This rear half of a lamp head, 48 mm square, cools and carries an LED board and tilts by 90° between yoke legs 50.6 mm apart. Measured from the tilt axis, the front half, with 1.5 mm walls, joins 12 mm ahead, closed by M3 screws at (19, 19) and (-19, -19); the board, 24 x 38 x 1.6 mm with screws 30 mm apart, has its front 3.5 mm behind, on a 24 mm pad of 3 W/mK, to be squeezed from 0.5 to 0.44 mm. On each side it turns between a 12 mm bush, 1.8 mm thick with a 7 mm neck, and a 10 mm nylon washer 20.8 mm from the centre, and must meet stop washers whose flats lie 5.5 mm from the axis; it takes 4.4 W, 2.5 N m on the stops, a cable grip for a 6 mm hole in 3 mm, and a cable looping over its rear edge, and 80,000 are made yearly.

Heat and shape both point to die-cast A380 aluminium: 3 mm walls and floor spread 4.4 W to the outside, and the casting brings bosses, ribs and recesses with it. The sides lean by 1° outside and 2° inside to leave the die.

The pad needs a flat seat at an exact depth. One milling pass cuts the seat 5.5 mm behind the axis, the tops of two stop ribs at the same depth and the cheeks' inner faces, 41.6 mm apart. The board's bosses end 0.44 mm above the seat, which sets the squeeze. Through 389 mm² of pad the heat loses only about 1.7 K.

The ribs meet the stop washers about 7 mm from the axis, so 2.5 N m puts 179 N on each side. The bushes sit in shallow round seats, square to the axis.

At the back, a recess sinks the cable grip, and the upper edge is dished where the cable passes. A lip centres the front half.

The model, in CadQuery:

```python
"""Head body. The heat sink: the board is screwed onto two bosses; the seat between them backs it, through the pad, over a 24 mm circle.

z runs ahead along the beam, from the tilt axis; y points up when the head is level.
"""

import cadquery as cq
from math import atan2, cos, degrees, dist, radians, sin, sqrt, tan

M3 = 3
M3_CORE = 2.5
M3_CLEAR = 3.4
YOKE_SPAN = 54.6
YOKE_T = 2
BUSH_D = 12
BUSH_T = 1.8
TILT_BORE = 7.2
TILT_PLAY = 0.2
TILT_FACE = 20.8
BUSH_SEAT = YOKE_SPAN / 2 - YOKE_T - BUSH_T
CUBE = 48
BACK = -14
SEAM = 12
SEAM_BREAK = 0.3
SIDE_DRAFT, CAST_R = 1, 0.8  # the cube's sides lean in from the seam
BODY_WALL, BODY_FLOOR, FRONT_WALL, ROOM_R, CORE_DRAFT, BOSS_DRAFT = 3, 3, 1.5, 2, 2, 3
LIP_H, LIP_PLAY, BOSS_D, STOP_RIB_W, STOP_RIB_PITCH, POCKET_W, POCKET_R = 2, 0.2, 6, 3, 14, 24.4, 6
SADDLE_Y, SADDLE_Z, SADDLE_R, SADDLE_DISH = 15, -5.5, 9, 30  # the top rear edge is dished where it passes under the cable
CORNER = 19
SINK_D = 6.5
SINK_H = 2.6
BOARD_TAP = 5.5
TAP_ROOM = 1.5
SEAT, SEAT_D, SEAT_STOCK, WELL_D, RECESS_D, GRIP_HOLE, PAD_T, PAD_SQUEEZE = -5.5, 24, 0.3, 9, 18, 6, 0.5, 0.06
BOARD_PITCH = 30
CORNERS = [(CORNER, CORNER), (-CORNER, -CORNER)]
BOARD_SCREWS = [(0, -BOARD_PITCH / 2), (0, BOARD_PITCH / 2)]
FLOOR = BACK + BODY_FLOOR
BOSS_TOP = SEAT + PAD_T - PAD_SQUEEZE


def level(z):
    """A workplane square to the head's axis."""
    return cq.Workplane("XY", origin=(0, 0, z))


def turned(*outline):
    """A round part from its half section (radius, z)."""
    return cq.Workplane("XZ").polyline(outline).close().revolve(360, (0, 0, 0), (0, 1, 0))


def tapped(depth):
    """A blind M3 hole down from z = 0, with the tap drill's room and point."""
    r, floor = M3_CORE / 2, -depth - TAP_ROOM
    return turned((0, 0), (0, floor - 0.6 * r), (r, floor), (r, -depth), (M3 / 2, -depth), (M3 / 2, 0))


def room(wall, inset=0):
    """The room's plan, less the two corners that take the head's closing screws."""
    width = CUBE - 2 * wall - 2 * inset
    side = CUBE - 2 * CORNER + BOSS_D + 2 * inset
    return (
        cq.Sketch()
        .rect(width, width)
        .push([(CUBE / 2, CUBE / 2), (-CUBE / 2, -CUBE / 2)])
        .rect(side, side, mode="s")
        .reset()
        .vertices("not (>X or <X or >Y or <Y)")
        .fillet(ROOM_R + inset)
        .reset()
        .vertices(">X or <X or >Y or <Y")
        .fillet(ROOM_R - inset)
        .reset()
    )


def cup(depth, wall, floor):
    """One half of the cube, standing on its rim."""
    outline = cq.Sketch().rect(CUBE, CUBE).vertices().fillet(CAST_R).reset()
    half = level(SEAM_BREAK).placeSketch(outline).extrude(depth - SEAM_BREAK, taper=SIDE_DRAFT)
    rim = level(SEAM_BREAK).placeSketch(outline).extrude(-SEAM_BREAK, taper=45)
    height = depth - floor
    inset = height * tan(radians(CORE_DRAFT))
    core = (
        cq.Workplane("XY")
        .placeSketch(room(wall), room(wall, inset).moved(cq.Location((0, 0, height))))
        .loft(ruled=True)
        .faces(">Z")
        .edges()
        .fillet(CAST_R)
    )
    return half.union(rim).cut(core)


def pedestal_plan(z, grow=0):
    """The outline of the LED seat, the two bosses and the two ribs, grown all round by their draft."""
    seat, boss, blend = SEAT_D / 2, BOSS_D / 2, 1.5
    rib_in, rib_out = (STOP_RIB_PITCH - STOP_RIB_W) / 2, (STOP_RIB_PITCH + STOP_RIB_W) / 2
    rib_x = (CUBE - 2 * BODY_WALL + 1) / 2 - CAST_R

    # centres of the blends between the seat and the boss, and the seat and the rib's two sides
    reach = seat + blend
    x1, y1 = boss + blend, sqrt(reach**2 - (boss + blend) ** 2)
    x2, y2 = sqrt(reach**2 - (rib_out + blend) ** 2), rib_out + blend
    x3, y3 = sqrt(reach**2 - (rib_in - blend) ** 2), rib_in - blend
    a1, a2, a3 = (degrees(atan2(y, x)) for x, y in ((x1, y1), (x2, y2), (x3, y3)))

    # arcs as (x, y, radius, from, to), clockwise round the plan
    quarter = [
        (x1, y1, blend - grow, 180, 180 + a1),
        (0, 0, seat + grow, a1, a2),
        (x2, y2, blend - grow, 180 + a2, 270),
        (rib_x, rib_out - CAST_R, CAST_R + grow, 90, 0),
        (rib_x, rib_in + CAST_R, CAST_R + grow, 0, -90),
        (x3, y3, blend - grow, 90, 180 + a3),
    ]
    half = quarter + [(0, 0, seat + grow, a3, -a3)]
    half += [(x, -y, r, -b, -a) for x, y, r, a, b in reversed(quarter)]
    half += [(0, -BOARD_PITCH / 2, boss + grow, 0, -180)]
    arcs = half + [(-x, -y, r, a + 180, b + 180) for x, y, r, a, b in half]

    plan, here = level(z), None
    for x, y, r, a, b in arcs:
        start, middle, end = (
            (x + r * cos(radians(t)), y + r * sin(radians(t))) for t in (a, (a + b) / 2, b)
        )
        if here is None:
            plan = plan.moveTo(*start)
        elif dist(here, start) > 0.001:
            plan = plan.lineTo(*start)
        plan = plan.threePointArc(middle, end)
        here = end
    return plan.close().val()


def pedestal():
    """As cast on the head's floor: the LED seat, two bosses for the board, and two ribs that end the tilt."""
    top = BOSS_TOP + SEAT_STOCK
    grow = (top - FLOOR) * tan(radians(BOSS_DRAFT))
    inside = CUBE / 2 - 1.5
    part = cq.Solid.makeLoft([pedestal_plan(FLOOR, grow), pedestal_plan(top)], True)
    return (
        cq.Workplane(obj=part)
        .union(level(FLOOR - 0.5).box(CUBE - 2, CUBE - 2, 1))
        .edges(cq.selectors.BoxSelector((-inside, -inside, FLOOR - 0.01), (inside, inside, FLOOR + 0.01)))
        .fillet(CAST_R)
    )


def bush_seat(reach):
    """What a side core forms in a cheek: the tilt bore, and a seat that is square to it."""
    slope, bore, seat, inside = tan(radians(BOSS_DRAFT)), TILT_BORE / 2, BUSH_D / 2 + TILT_PLAY, BODY_WALL + 1
    return turned((0, -inside), (bore - slope * inside, -inside), (bore, 0), (seat, 0), (seat + slope * reach, reach), (0, reach))


drilled = True

body = (
    cup(SEAM - BACK, BODY_WALL, BODY_FLOOR)
    .rotate((0, 0, 0), (1, -1, 0), 180)
    .translate((0, 0, SEAM))
)

# the lip runs round two corners and stops short of the screw bosses
lip = CUBE / 2 - (FRONT_WALL + LIP_PLAY)
wall = CUBE / 2 - BODY_WALL
end = CORNER - BOSS_D / 2 - 2.5
lip_half = (
    level(SEAM)
    .moveTo(wall, end)
    .lineTo(wall, ROOM_R - wall)
    .tangentArcPoint((wall - ROOM_R, -wall), relative=False)
    .lineTo(-end, -wall)
    .lineTo(-end, -lip)
    .lineTo(lip - ROOM_R, -lip)
    .tangentArcPoint((lip, ROOM_R - lip), relative=False)
    .lineTo(lip, end)
    .close()
    .extrude(LIP_H, taper=BOSS_DRAFT)
)
body = body.union(lip_half).union(lip_half.rotate((0, 0, 0), (0, 0, 1), 180))
body = body.union(pedestal())

saddle = (
    level(SADDLE_Z)
    .moveTo(0, SADDLE_Y + SADDLE_R + SADDLE_DISH)
    .circle(SADDLE_DISH)
    .revolve(90, (0, SADDLE_Y, 0), (-1, SADDLE_Y, 0))
)
body = body.cut(saddle)

well = (
    level(BOSS_TOP + SEAT_STOCK)
    .circle(WELL_D / 2)
    .extrude(FLOOR + BODY_FLOOR - BOSS_TOP - SEAT_STOCK, taper=2 * BOSS_DRAFT)
    .faces("<Z")
    .edges()
    .fillet(CAST_R)
)
recess = (
    level(BACK)
    .circle(RECESS_D / 2)
    .extrude(FLOOR - BACK, taper=2 * BOSS_DRAFT)
    .faces(">Z")
    .edges()
    .fillet(CAST_R)
)
sinks = level(BACK).pushPoints(CORNERS).circle(SINK_D / 2).extrude(SINK_H, taper=BOSS_DRAFT)
grip_hole = cq.Workplane("XY").circle(GRIP_HOLE / 2).extrude(CUBE, both=True)
body = body.cut(well).cut(recess).cut(sinks).cut(grip_hole)

cheek = bush_seat(1).rotate((0, 0, 0), (0, 1, 0), 90).translate((BUSH_SEAT, 0, 0))
body = body.cut(cheek).cut(cheek.mirror("YZ"))

if drilled:
    pocket = level(SEAT).rect(2 * TILT_FACE, POCKET_W).extrude(SEAM - SEAT).edges("|Z").fillet(POCKET_R)
    body = body.cut(pocket)
    for x, y in BOARD_SCREWS:
        body = body.cut(level(BOSS_TOP).moveTo(x, y).circle(BOSS_D / 2 + 2).extrude(1))
        body = body.cut(tapped(BOARD_TAP).translate((x, y, BOSS_TOP)))
    body = body.cut(cq.Workplane("XY").pushPoints(CORNERS).circle(M3_CLEAR / 2).extrude(CUBE, both=True))

result = body
```
